- A balance's force coil hangs in the ring gap of a steel cup, the yoke. The top of the cup needs closing to lead flux from the upper magnet to the cup's rim.
- Datum: the cup's axis and its rim face. The rim is 32 mm inside and 44 mm outside. The magnet's top shim, 22 mm across, is level with it.
- Four M3 threads in the rim, at x ±9.5 and y ±16.45 mm.
- The coil's carrier is already in place. It is 29.6 mm across below the rim. Two legs, each 6 mm wide, rise at y ±13 mm to a bridge 7 mm above the rim. The coil's leads leave at y +14 mm. Nothing may touch legs or leads.
- A moving arm passes 4 mm above the rim and swings 0.3 mm each way.
- The gap is 7.5 mm high with a mean diameter of 28 mm. Its field is estimated at 0.39 T, and half its flux returns through the top.
- Indoor air, 10 to 30 °C. 3,000 balances a year.

The coil's carrier is wider below the rim than between its legs, and a bridge joins the legs above. No closed disc could go on over it, so each cover is half a disc and slides in from its side. The halves are alike, and one turned by 180° makes the other.

Each is laser-cut from 3 mm low-carbon sheet, which carries flux well, and nickel-plated against rust. The flux through the top is 0.39 T × π × 28 × 7.5 mm² / 2 = 0.13 mWb. At the narrowest, between the notches, it has about 54 × 3 = 162 mm² of steel, so some 0.8 T. That is far from saturation and leaves room for leakage. The arm still passes 1 mm above.

Two notches in the straight edge meet those of the other half as windows of 11 × 5 mm. They leave 2.5 mm beside each leg, and the leads pass outside it. The straight edge stops 0.1 mm short of the middle, so both halves can lie flat without meeting. Two 3.2 mm holes take the screws.

CAD program (OpenSCAD, mm):

```openscad
// Yoke cover.

$fn = 96;

YOKE_D = 44;
COVER_T = 3;
YOKE_HOLES = [for (s = [-1, 1], t = [-1, 1]) [s * 19 * sin(30), t * 19 * cos(30)]];
COIL_BORE = 26.6;
BRIDGE_W = 6;

// Half a disc, notched for the carrier's legs and the coil's leads.
module cover_outline() {
    difference() {
        intersection() {
            circle(d = YOKE_D);
            translate([0.1, -YOKE_D / 2 - 1])
                square([YOKE_D, YOKE_D + 2]);
        }
        for (s = [-1, 1])
            translate([0, s * (COIL_BORE + 0.4) / 2])
                offset(r = 1)
                    square([BRIDGE_W + 5 - 2, 5 - 2], center = true);
        for (p = YOKE_HOLES)
            translate(p)
                circle(r = 1.6);
    }
}

linear_extrude(height = COVER_T)
    cover_outline();
```
